A large yellow horn rises from the left side of a toy robot's head. It is the robot's highest point, so it meets the floor first in a fall, and a child from three years may fall on it.

Datum: head centre; x left, y back, z up.
- Head skin: oval turned about x, 90 wide, 78 across, wall 1.6 mm, in ABS. It parts at y 0, and the front shell comes off forward with the ear cap, so the horn is fixed to the back shell alone.
- A slot in the skin takes the horn: 2.3 wide as far back as y 0 and widening from there to 2.7 at its back end, centred on the line from x 34.5, z 17.5 to x 41, z 22.5, and running from y −2.1 to 20.
- An ear cap, 26 across, stands on an axis through x 42.3, z −7, pointing out and 11° down. Leave it a gap.
- The tip stays below z 55.
- A pull of 70 N may not take the horn off.
- A lightning flash marks its outer face.
- 100,000 a year.

A stiff point at the top of a toy is a hazard, so the horn is moulded in plasticised PVC, whose tip gives.

It is a faceted spike that ends at z 50.5. The back is open at y 17 and the inside hollow, which saves material, keeps it soft and lets it draw off a plain core.

The foot is cut to the head's curve so that it sits close. From it a keel, 19 long and 2.1 thick at the front to 2.5 at the back, enters the slot and is glued to the back shell, over 17 of its length. Through the 1.6 wall its two flanks give about 54 mm² of bond, so 70 N straight out makes 1.3 MPa. Pulled inward at the tip, the horn levers on the upper edge of its foot: an arm of 25 against about 7.5 at the keel makes some 230 N, or 4.3 MPa, less as the soft horn bends. A bond between PVC and a hard shell needs a pull test, here at the tip, inward as well as straight out. Plasticiser can also creep into ABS and craze it, so the PVC needs one that hardly migrates, and the test is repeated after warm storage.

A rounded notch leaves 0.3 round the ear cap. The flash is sunk by 0.35 in the outer face.

CAD program (CadQuery, mm):

```python
"""Left horn."""

import math
import cadquery as cq

THICK = 1.8
RIB_DRAFT = 0.6
LINE_DEEP = 0.35
HEAD_HALF, HEAD_R, HEAD_N = 45, 39, 2.15
EAR_X = 42.3
EAR_Z = -7
EAR_TILT = 11
EAR_D = 26
HORN_BACK = 17
HORN = [(52, HORN_BACK, 49.5), (50, HORN_BACK, 50.5), (27, HORN_BACK, 19), (40, HORN_BACK, 0), (47.5, HORN_BACK, 0), (49, -3, 39.5), (46, -3, 39.5),
        (31, -1, 22), (47, -8, 5), (40, -8, 9)]
HORN_HOLLOW = [(49.7, HORN_BACK + 1, 46), (30, HORN_BACK + 1, 19.5), (46.5, HORN_BACK + 1, 8),
               (47.1, -1.2, 37.5), (34, 0.6, 22.5), (45.6, -4.6, 13)]
HORN_FLASH = [(10, 37), (2.5, 35), (5, 29), (1.5, 27.5), (8, 17), (6.5, 25), (10.5, 26.5), (8, 32.5)]
KEEL, KEEL_T, KEEL_FRONT = [(34.5, 17.5), (41, 22.5)], 2.2, -2


def tan(angle):
    return math.tan(math.radians(angle))


def polar(radius, angle):
    """A point at that angle from the second axis toward the first."""
    return radius * math.sin(math.radians(angle)), radius * math.cos(math.radians(angle))


def oval(half_u, half_v, n=2.0, count=16):
    """Points round an oval; n is 2 for an ellipse and more for a fuller one."""
    power = lambda value: math.copysign(abs(round(value, 9)) ** (2 / n), value)
    fine = [(half_u * power(u), half_v * power(v)) for u, v in (polar(1, k / 2) for k in range(721))]
    return spaced(fine, count + 1)[:-1]


def spaced(points, count):
    """That many points at even steps along a line of points."""
    run = [0]
    for a, b in zip(points, points[1:]):
        run.append(run[-1] + math.dist(a, b))
    steps, k = [], 0
    for step in range(count):
        key = run[-1] * step / (count - 1)
        while k < len(run) - 2 and run[k + 1] <= key:
            k += 1
        part = (key - run[k]) / (run[k + 1] - run[k])
        steps.append(tuple(a + (b - a) * part for a, b in zip(points[k], points[k + 1])))
    return steps


def hull(points):
    """The convex solid that has these points as its corners."""
    corners = [cq.Vector(*p) for p in points]
    count = len(corners)
    faces = {}
    for i in range(count):
        for j in range(i + 1, count):
            for k in range(j + 1, count):
                a, b, c = corners[i], corners[j], corners[k]
                normal = (b - a).cross(c - a).normalized()
                heights = [(p - a).dot(normal) for p in corners]
                if min(heights) < -1e-6 and max(heights) > 1e-6:
                    continue
                # All corners on this side, in order round its middle
                side = tuple(m for m, height in enumerate(heights) if abs(height) < 1e-6)
                if side in faces:
                    continue
                middle = (a + b + c) * (1 / 3)
                u = (a - middle).normalized()
                v = normal.cross(u)
                outline = sorted((corners[m] for m in side),
                                 key=lambda p: math.atan2((p - middle).dot(v), (p - middle).dot(u)))
                faces[side] = cq.Face.makeFromWires(cq.Wire.makePolygon(outline, close=True))
    return cq.Workplane(obj=cq.Solid.makeSolid(cq.Shell.makeShell(list(faces.values()))))


def horn_foot(more):
    """The head's side, which keeps rising toward the front so that the horn draws."""
    def section(y, scale):
        r, half = math.sqrt(HEAD_R ** 2 - max(y, 0) ** 2), HEAD_HALF * (1 - (max(y, 0) / HEAD_R) ** HEAD_N) ** (1 / HEAD_N)
        points = oval(scale * half + more, scale * r + more, HEAD_N - 0.06 * max(y, 0) / HORN_BACK, count=24)
        curve = cq.Edge.makeSpline([cq.Vector(u, y, v) for u, v in points], periodic=True, parameters=list(range(len(points) + 1)))
        return cq.Wire.assembleEdges([curve])
    sections = [section(y, scale) for y, scale in ((-12, 1.02), (-4, 1.015), (3, 1.012), (10, 1.014), (HORN_BACK + 2, 1.018))]
    return cq.Workplane(obj=cq.Solid.makeLoft(sections))


def make_ear():
    """The room for the ear, whose z points out of the head."""
    return (
        cq.Workplane("XY", origin=(0, -40, -5))
        .box(EAR_D + 0.6, 40 + EAR_D / 2 + 0.3, 20, centered=(True, False, False))
        .edges("|Z").fillet(EAR_D / 2)
        .rotate((0, 0, 0), (0, 1, 0), 90 + EAR_TILT)
        .translate((EAR_X, 0, EAR_Z))
    )


def make_keel():
    """A band along the keel's line, wider toward the back."""
    (x0, z0), (x1, z1) = KEEL
    front = KEEL_FRONT + 0.1
    length, width = math.dist(*KEEL), KEEL_T - 0.1
    deep = HORN_BACK - front
    wider = 2 * deep * tan(RIB_DRAFT)
    plane = cq.Plane(origin=((x0 + x1) / 2, front, (z0 + z1) / 2), xDir=(x1 - x0, 0, z1 - z0), normal=(0, 1, 0))
    return (
        cq.Workplane(plane)
        .rect(length, width)
        .workplane(offset=deep)
        .rect(length + wider, width + wider)
        .loft(ruled=True)
    )


def make_horn():
    """Open behind. Its foot follows the head, and its keel is glued in a slot there."""
    horn = hull(HORN)
    flash = cq.Workplane("YZ", origin=(46, 0, 0)).polyline(HORN_FLASH).close().extrude(14)
    horn = horn.cut(flash.cut(horn.translate((-LINE_DEEP, 0, 0))))
    horn = horn.cut(horn_foot(0)).cut(make_ear())
    horn = horn.union(make_keel())
    return horn.cut(hull(HORN_HOLLOW).cut(horn_foot(THICK)))


result = make_horn()
```
